The reach carriage of a 3 t truck rolls between two legs. Its side plates are 40 mm steel with inner faces 830 mm apart, standing from 100 to 335 mm above the floor. Join them at their drive-side end.

Heights are from the floor, x from the centre line. At the end of the inward travel, two rubber buffers of 100 mm diameter, at x ±250 and height 215, strike your piece. The hydraulics can press it on them with 13.8 kN in all.

The reach cylinder passes through as the carriage draws in. It is 60 mm thick, centred at height 160, with a feed tube on top up to 199. Holes of 40 mm in the side plates, at height 170, hold the M10 nuts and screws that adjust the rollers. Your piece's ends would partly cover these holes, and a spanner must reach in. 150 a year.

The buffers want solid plate around x ±250, while cylinder and spanner want openings. A 25 mm plate, 830 × 200 mm, provides both with three notches open at the bottom. The middle one is 90 mm wide and runs up to height 275. The two at the ends are 100 mm wide and reach height 195, which is 25 mm above the adjusters. Between them, two broad tongues cover the buffers' full faces.

The weakest place is the neck over the cylinder, 35 × 25 mm. Taken as hinged at the side plates, the tie sees 6.9 kN × 165 mm = 1.14 kN m there, or 310 MPa. S355 stands that, while S235 would yield. The welded ends hold back part of the moment, so the true stress is lower.

Laser cutting makes the notches, with corner radii of 20 and 25 mm, at no extra set-up.

The part in FreeCAD (millimetres):

```python
"""Sled tie."""

import FreeCAD as App
import Part
from FreeCAD import Vector

PLATE_T = 25
GROUND = 70
FLOOR_Z = GROUND + PLATE_T
CHANNEL_W = 150
CHANNEL_T = 20
RAIL_X = 520
RAIL_Z = FLOOR_Z + CHANNEL_W / 2
ROLLER_GAP = 45
SLED_X = RAIL_X - CHANNEL_T - ROLLER_GAP
SLED_T = 40
SLED_Z = 100
SLED_IN = SLED_X - SLED_T
RAM_Z = 160


def span(size):
    return -size / 2, size / 2


def patch(x, y, radius=0):
    block = Part.makeBox(x[1] - x[0], y[1] - y[0], PLATE_T, Vector(x[0], y[0], 0))
    if radius:
        corners = [e for e in block.Edges if e.BoundBox.ZLength > PLATE_T / 2]
        block = block.makeFillet(radius, corners)
    return block


plate = patch(span(2 * SLED_IN), (SLED_Z + 10, 310))
plate = plate.cut(patch(span(90), (0, RAM_Z + 115), 25))  # clears the reach cylinder
for x in (SLED_IN, -SLED_IN):  # for a spanner on the rollers' adjusters
    plate = plate.cut(patch(span(200), (0, RAIL_Z + 25), 20).translated(Vector(x, 0, 0)))

result = plate.removeSplitter()
Part.show(result)
```
